A turning store for labware stands on a robot's deck and must lift off as one unit. Design the base that joins its fixed column to the deck. Datum is the column's axis at the deck surface, x to the rear, y to the robot's far side.

- The deck has M6 threads, 12 mm deep, at (−177, −232), (108, −232), (−177, 73) and (97, 81).
- The column's foot is 58 mm across with a 24 mm bore. It has four M6 threads on a 42 mm circle at 45°, open downward.
- The platter turns with its underside 16 mm above the deck. Two 25 mm holes in it, 126.5 mm from the axis, can be turned over the deck bolt and over the thread at (97, 81). The other three threads are reached past its edge, between its arms.
- A 4 mm lead arrives from −y and must rise inside the column.
- A deck bolt with a 22.4 mm head at (−126, −11) must still come out.

The store weighs about 35 kg loaded. Braking on a ramp tips it with some 20 N m, and its drive twists with up to 20 N m. Fifty a year.

The column's threads open downward, so its screws must enter from below before the unit goes on the deck. A single plate does this: 6061, 10 mm thick, 383 × 400 mm, laser-cut and powder-coated. It weighs about 4 kg.

At 10 mm thick it leaves 6 mm under the platter. All M6 screws are countersunk, four from above into the deck and four from below into the column, so no head stands in the platter's way or under the plate. The heads sink 3.4 mm, leaving 6.6 mm of full hole. Tipping by 20 N m pulls 20 / (4 × 0.0148) = 340 N on each column screw, little for M6.

An 8 mm slot runs from the plate's −y edge, 277 mm from the axis, to 10 mm beyond the axis. The lead lies in it on the deck, passes under the column's wall and rises in the bore. On top of the plate it would have only 2 mm to the turning platter; in the slot it has 12 mm, and tape along the slot keeps slack from bowing it up. The 113 mm of plate beyond the slot's end could take all 20 N m of tipping at 20 000 / (113 × 10² / 6) = 11 MPa, little for 6061. A 25 mm hole lets the deck bolt out, head and all, once one of the platter's holes is turned over it.

The model, in OpenSCAD:

```openscad
// Stage, built about the column's axis, with the deck's surface at z = 300.
// The deck's bolts, the carousel's place and the stage's edges and screws are
// given from the robot's middle.

$fn = 96;
eps = 0.01;

THREAD = 6;
CLEARANCE = 6.6;
COUNTERSINK = 2.24;  // ISO 10642 head, in diameters
DECK_Z = 300;
DECK_BOLTS = [for (p = [[-369, 166], [149, 235]], j = [-1, 1]) [p.x, p.y * j]];
CAROUSEL_AT = [-243, 177];
STAGE_X = [-488, -105];
STAGE_Y = [-100, 300];
STAGE_T = 10;
STAGE_SCREWS = [[-420, -55], [-135, -55], [-420, 250], [-146, 258]];
COLUMN_BOLTS = 21;
KEY_HOLE = 25;

STAGE_TOP = DECK_Z + STAGE_T;
HIDDEN_BOLT = DECK_BOLTS[1] - CAROUSEL_AT;  // the deck's bolt under the stage

x0 = STAGE_X[0] - CAROUSEL_AT.x;
x1 = STAGE_X[1] - CAROUSEL_AT.x;
y0 = STAGE_Y[0] - CAROUSEL_AT.y;
y1 = STAGE_Y[1] - CAROUSEL_AT.y;

// A rectangle with round corners, from its low corner.
module pad(length, width, radius) {
    offset(r = radius) offset(delta = -radius) square([length, width]);
}

// A countersunk hole, down from its head's face at z = 0.
module countersunk(depth) {
    r = CLEARANCE / 2;
    head = COUNTERSINK * THREAD / 2;
    rotate_extrude()
        polygon([
            [0, eps], [0, -depth - eps], [r, -depth - eps],
            [r, r - head], [head + eps, eps]
        ]);
}

difference() {
    translate([x0, y0, DECK_Z])
        linear_extrude(STAGE_T) pad(x1 - x0, y1 - y0, 5);

    for (p = STAGE_SCREWS)
        translate([p.x - CAROUSEL_AT.x, p.y - CAROUSEL_AT.y, STAGE_TOP])
            countersunk(STAGE_T);

    // the column's foot, screwed from below
    for (k = [0:3])
        rotate([0, 0, 45 + 90 * k])
            translate([COLUMN_BOLTS, 0, DECK_Z])
                rotate([180, 0, 0]) countersunk(STAGE_T);

    // open at the plate's edge: the lead lies in it, clear of the platter, and passes under the column
    translate([-4, y0 - 10, DECK_Z - eps])
        linear_extrude(STAGE_T + 2 * eps) pad(8, 20 - y0, 3);

    translate([HIDDEN_BOLT.x, HIDDEN_BOLT.y, DECK_Z - eps])
        cylinder(d = KEY_HOLE, h = STAGE_T + 2 * eps);
}
```
